A travelling welding robot runs on a floor rail, and this part spreads the load of one rail foot onto grout and shims. Measured outward from the rail beam's side, the foot's base reaches 98 mm; along the rail it is 155 mm wide, of which the middle 111 mm is flat and the rest curves upward, and its 22 mm anchor hole lies 49 mm out on the centreline. The beam's underside is 14 mm above the foot's, the worst foot presses down with 22 kN and pulls up with 7 kN, the floor is a dusty welding shop, and 1,560 are needed a year.

The job is area under the foot, with the anchor passing through. A flat plate does it, so I cut it by laser from 10 mm S235, which welds to the foot and is painted with the rail.

It is 245 mm along the rail and 130 mm across. That gives 22,000 / 31,500 = 0.7 N/mm² on the grout. Across, it starts 12 mm under the beam, where there is room, and ends 20 mm beyond the foot. Along the rail it stands out 45 mm past each side of the foot, which leaves a ledge for the weld.

From the foot's flat the overhang is 67 mm. The pressure bends the plate there to 0.7 × 67² / 2 / 16.7 = 94 N/mm², well under yield. The hole is 22 mm and lines up with the foot's, so one anchor clamps both. Corners are rounded by 3 mm.

The part in FreeCAD (millimetres):

```python
"""Floor pad."""

import FreeCAD as App
import Part
from FreeCAD import Vector

FOOT_OUT = 98
PAD_L, PAD_W, PAD_T, PAD_SHIFT, ANCHOR_D = 245, 130, 10, -12, 22

pad = Part.makeBox(PAD_W, PAD_L, PAD_T, Vector(PAD_SHIFT, -PAD_L / 2, 0))
upright = [e for e in pad.Edges if e.BoundBox.ZLength > PAD_T / 2]
pad = pad.makeFillet(3, upright)
pad = pad.cut(Part.makeCylinder(ANCHOR_D / 2, PAD_T + 2, Vector(FOOT_OUT / 2, 0, -1)))

result = pad
Part.show(result)
```
